- Keeps a cylinder's rod from turning. Two sit opposite each other in a sliding carrier and run in keyways of an aluminium barrel. Datum: the cylinder's axis.
- Carrier pocket: 36 × 8.15 mm with 2.5 mm corners, floor at 15.5 mm radius.
- Keyway: 8.2 mm wide, from the 20 mm bore radius out to 24 mm, with 0.4 mm corners.
- A grease groove, from 18.4 to 19.5 mm radius, runs round the carrier and meets the pocket at mid-length. Grease must get past.
- Side force on each, from the screw's torque: up to 56 N at the rated thrust, 120 N at peak.
- Sliding speed up to 500 mm/s, greased; 3,600 km in its life.
- 120 a year.

Long sliding against bare aluminium calls for a soft, slippery partner that wears first, so this is acetal, milled from stock.

It fills the pocket: 35.9 × 8.1 mm, with 2.6 mm corners that clear the pocket's 2.5 mm ones. In the keyway it has 0.1 mm of play across, which limits how far the rod can twist. At 8.2 mm high it ends at 23.7 mm radius, 0.3 mm short of the keyway's floor, so only the flanks bear. A 0.5 mm chamfer clears the keyway's corners.

The length keeps the pressure low. About 110 mm² of flank touch, so 56 N gives 0.51 MPa and the peak 1.1 MPa. Wear over 3,600 km is still to be tested.

A 2 mm hole crosses the puck 3.3 mm above its base, at 18.8 mm radius. It lines up with the carrier's groove and lets grease through to the other side.

The model, in OpenSCAD:

```openscad
// Guide puck. A long key of PTFE-filled acetal.
//
// Its base is on z = 0, 15.5 mm from the cylinder's axis; z points outward, and x along the cylinder.

$fn = 96;
eps = 0.01;

LEAD_IN = 0.5;
PUCK_L = 35.9;
PUCK_W = 8.1;
PUCK_H = 8.2;
PUCK_R = 2.6;
PUCK_HOLE_D = 2;
PUCK_HOLE_AT = 3.3;

// A block with rounded corners and a chamfer around its top.
module rounded(length, width, height, radius, lead_in) {
    hull()
        for (x = [-1, 1], y = [-1, 1])
            translate([x * (length / 2 - radius), y * (width / 2 - radius), 0]) {
                cylinder(h = height - lead_in, r = radius);
                translate([0, 0, height - lead_in])
                    cylinder(h = lead_in, r1 = radius, r2 = radius - lead_in);
            }
}

difference() {
    rounded(PUCK_L, PUCK_W, PUCK_H, PUCK_R, LEAD_IN);
    translate([0, 0, PUCK_HOLE_AT])
        rotate([90, 0, 0])
            cylinder(h = PUCK_W + 2 * eps, d = PUCK_HOLE_D, center = true);
}
```
